- Cools a motor's speed controller on a spraying drone and shuts the window through which the controller enters the motor mount.
- Datum: centre of the mount's flat underside, which is 65 mm across. The window is 50 x 32 mm, long side on x.
- Screws into the mount at (±18, ±21), 2.9 mm.
- The controller, 48 x 30 mm, lies flat on the upper face. Heat: about 14 W in hover, taking 3% of 450 W as lost.
- On half of them a spray nozzle's stem, 26 mm across, hangs from the centre of the lower face by M3 screws at (0, ±8.5), put in from above. Its hose fitting, 13 mm across flats, leaves toward -x, with its axis 10 mm below that face.
- Rotor downwash, spray mist.
- 1,920 a year.

With 1,920 a year and fins on one side, this is a die casting, in A380, tumbled and painted against spray.

The plate is a 64 mm disc, 2 mm thick. It has two flats 62 mm apart, and the gate breaks off one of them. The top is plain, so that the controller lies flat on it. The stem's screws are countersunk there for the same reason.

Thirteen fins stand below, in the downwash. They are 5 mm high and 2 mm wide at the root, and lie 5.25 mm apart. Their sides add about 33 cm² to a 32 cm² face, roughly doubling the cooling surface. They taper 4.5 degrees a side to leave the die, and have 0.6 mm root fillets.

The fins stop round the centre to seat the stem, and near the four screws. Toward -x three rows are left out, which gives the hose fitting its lane. One casting then serves with or without a nozzle.

The model, in build123d:

```python
"""Heat sink. Hangs from z = 0 and shuts the motor mount's window. The speed controller lies on it, and its fins stand in the open air under the rotor."""

import math
from build123d import *

CLEAR = {3: 3.4, 4: 4.5, 5: 5.5}  # clearance holes
SUNK_HEAD_D = 6.72  # ISO 10642 M3
POD_BOSSES = (36, 42)
SINK_D, SINK_FLATS, SINK_T, SINK_DRAFT = 64, 62, 2, 4.5
FIN_T, FIN_H, FIN_ROOT, FIN_ROWS, FIN_PITCH = 2, 5, 0.6, 11, POD_BOSSES[1] / 8
STEM_HEAD_D = 26
STEM_SCREW_Y = 8.5


def grid(dx, dy):
    return [(sx * dx / 2, sy * dy / 2) for sx in (-1, 1) for sy in (-1, 1)]


def fin_spans():
    """(y, from x, to x) of each fin. They stop short of the screws and the nozzle's stem, and leave a lane at -x for its hose."""
    spans, edge, seat = [], SINK_D / 2 - FIN_T, STEM_HEAD_D / 2 + FIN_T
    for row in range(FIN_ROWS):
        y = (row - FIN_ROWS // 2) * FIN_PITCH
        end = POD_BOSSES[0] / 2 - FIN_PITCH if abs(y) == POD_BOSSES[1] / 2 else math.sqrt(edge ** 2 - y ** 2)
        if abs(y) > seat:
            spans.append((y, -end, end))
        else:
            start = math.sqrt(seat ** 2 - y ** 2)
            spans += [(y, start, end), (y, -end, -start)] if abs(y) > FIN_PITCH else [(y, start, end)]
    return spans


with BuildPart() as sink:
    with BuildSketch():
        Circle(SINK_D / 2)
        Rectangle(SINK_FLATS, SINK_D, mode=Mode.INTERSECT)  # the gate is broken off one flat
    extrude(amount=-SINK_T, taper=SINK_DRAFT)
    with BuildSketch(Plane.XY.offset(-SINK_T)):
        for y, start, end in fin_spans():
            with Locations(((start + end) / 2, y)):
                SlotOverall(end - start, FIN_T)
    extrude(amount=-FIN_H, taper=SINK_DRAFT)
    fillet([edge for wire in sink.faces().filter_by(Plane.XY).group_by(Axis.Z)[1][0].inner_wires() for edge in wire.edges()], FIN_ROOT)
    with Locations(*grid(*POD_BOSSES)):
        Hole(CLEAR[3] / 2, SINK_T)
    with GridLocations(0, 2 * STEM_SCREW_Y, 1, 2):
        CounterSinkHole(CLEAR[3] / 2, SUNK_HEAD_D / 2, SINK_T, 90)  # ISO 10642 M3

result = sink.part
```
